Needed: 600 a year, two per robot, of the part that holds a small belt drive out from the back of a moving slide. The reducer stands on it with its shaft pointing down; that shaft is the datum, with y pointing away from the slide. The slide's flat back is at y = -101, with two M6 clearance holes at x = 13 and 39. The reducer has a 60 mm frame, a 40 mm pilot 3 mm high and M5 threads on a 52 mm circle. Two idler axles, with feet 13 mm across on M6 screws, stand at x = ±32, y = -41.2. The belt pulls along x with up to 318 N at y = -66. Reducer and motor weigh 1.8 kg and are shaken at up to 8 m/s².

All the drive's axes are parallel, so one flat plate can hold them, fixed by its edge. It is milled from 12 mm 6061-T6, since the pilot bore and idler holes set how the belt runs.

The edge against the slide is 46 mm long and centred on the two screws, so it lies 26 mm to one side of the shaft. It has M6 threads 14 mm deep in mid-thickness, with 3 mm of metal on either side.

That joint is the narrow point. The drive's weight at 101 mm gives 1.8 N m, and shaking adds about 1.2 N m. 3 N m over half the thickness is 500 N, or 250 N a screw, and the belt adds 318 x 0.035/0.026 = 428 N to one of them. M6 preload covers that easily.

At the idlers the plate is 80 mm wide, just enough for the whole foot of each axle. Beyond them it narrows to the reducer. The reducer's pilot sits in a 4 mm recess, and its screw heads sink 5 mm into the lower face.

The model, in FreeCAD:

```python
"""Kick motor plate. Origin: on the shaft's axis, in the face that the reducer stands on; z points down along the shaft."""

import math
import FreeCAD as App
import Part
from FreeCAD import Vector

Y, Z = Vector(0, 1, 0), Vector(0, 0, 1)
BOTH = (-1, 1)
PITCH = {3: 0.5, 4: 0.7, 5: 0.8, 6: 1.0, 8: 1.25}
CORE = {3: 2.5, 4: 3.3, 5: 4.2, 6: 5.0, 8: 6.8}
CLEAR = {3: 3.4, 4: 4.5, 5: 5.5, 6: 6.6, 8: 9, 12: 13.5}
SINK = {4: 8.2, 5: 9.5, 6: 11, 8: 14}
GUIDE_15 = {"top": 28}
SHOULDER = 2
MOUNT_T = 12
PILOT_DEPTH = 4
SMALL = {  # 60 mm frame and HTD 5M belt
    "pilot": 40, "circle": 52, "screw": 5, "shaft": 14,
    "idler": 50, "axle_screw": (6, 30), "axle_hole": 6.6}
BELT_BITE = 0.2  # the belt's tension presses its soft back so far onto the idlers
KICK_X = -53
SEAT_DEPTH = SHOULDER
KICK_BELT_BACK = -9
ARM_W = 30
SLIDE_T = 15
SLIDE_FRONT = -ARM_W / 2 - GUIDE_15["top"]
SLIDE_BACK = SLIDE_FRONT - SLIDE_T
ARM_X = KICK_X - SEAT_DEPTH + GUIDE_15["top"] - SLIDE_BACK
KICK_IDLERS, KICK_DROP, KICK_PLATE_HOLES, KICK_OFFSET = (-32, 32), 66, 26, 26  # the last: how far the middle of the edge against the slide lies to one side of the shaft
KICK_MOTOR_X = KICK_X + KICK_BELT_BACK - KICK_DROP - ARM_X


def grid(du, dv, about=(0, 0)):
    return [(about[0] + a * du / 2, about[1] + b * dv / 2) for a in (BOTH if du else (0,)) for b in (BOTH if dv else (0,))]


def square_on(circle):
    return grid(circle / math.sqrt(2), circle / math.sqrt(2))


def on_y(y, points):
    return [Vector(x, y, z) for x, z in points]


def on_z(z, points):
    return [Vector(x, y, z) for x, y in points]


def outline(corners):
    """A face from corners (u, v) or (u, v, radius)."""
    spots, edges, ends = [Vector(c[0], c[1], 0) for c in corners], [], []
    for k, corner in enumerate(corners):
        here = spots[k]
        if len(corner) < 3:
            ends.append((here, None, here))
            continue
        back = (spots[k - 1] - here).normalize()
        on = (spots[(k + 1) % len(spots)] - here).normalize()
        r, half = corner[2], back.getAngle(on) / 2
        middle = here + (back + on).normalize() * (r / math.sin(half) - r)
        ends.append((here + back * (r / math.tan(half)), middle, here + on * (r / math.tan(half))))
    for (start, middle, stop), following in zip(ends, ends[1:] + ends[:1]):
        if middle is not None:
            edges.append(Part.Arc(start, middle, stop).toShape())
        edges.append(Part.LineSegment(stop, following[0]).toShape())
    return Part.Face(Part.Wire(edges))


def span(size, middle=0):
    return middle - size / 2, middle + size / 2


def holes(shape, d, points, way, depth):
    for p in points:
        shape = shape.cut(Part.makeCylinder(d / 2, depth, p, way))
    return shape


def blind_taps(shape, size, points, way, depth):
    shape = holes(shape, size, points, way, depth)
    return holes(shape, CORE[size], points, way, depth + 2.5 * PITCH[size])


def counterbores(shape, size, points, way, depth, sink):
    shape = holes(shape, CLEAR[size], points, way, depth)
    return holes(shape, SINK[size], points, way, sink)


def idler_axes(drive, idlers, drop):
    return [(x, drive["idler"] / 2 - BELT_BITE - drop) for x in idlers]


def drive_seat(shape, drive):
    """In a motor plate: the reducer's H7 pilot bore and screw holes."""
    shape = holes(shape, drive["pilot"], [Vector(0, 0, 0)], Z, PILOT_DEPTH)
    shape = holes(shape, drive["shaft"] + 16, [Vector(0, 0, 0)], Z, MOUNT_T)
    return counterbores(shape, drive["screw"], on_z(MOUNT_T, square_on(drive["circle"])), -Z, MOUNT_T, drive["screw"])


root, wide, (near, far) = KICK_MOTOR_X - SLIDE_BACK, KICK_IDLERS[1] + 8, span(KICK_PLATE_HOLES + 20, KICK_OFFSET)
plate = outline([(near, root), (far, root), (wide, -50, 8), (wide, -30, 8), (31, 32, 8), (-31, 32, 8), (-wide, -30, 8), (-wide, -50, 8)]).extrude(Z * MOUNT_T)
plate = drive_seat(plate, SMALL)
plate = holes(plate, SMALL["axle_hole"], on_z(0, idler_axes(SMALL, KICK_IDLERS, KICK_DROP)), Z, MOUNT_T) if False else holes(plate, SMALL["axle_screw"][0], on_z(0, idler_axes(SMALL, KICK_IDLERS, KICK_DROP)), Z, MOUNT_T)
plate = blind_taps(plate, 6, on_y(root, grid(KICK_PLATE_HOLES, 0, (KICK_OFFSET, MOUNT_T / 2))), Y, 14)

result = plate
Part.show(result)
```
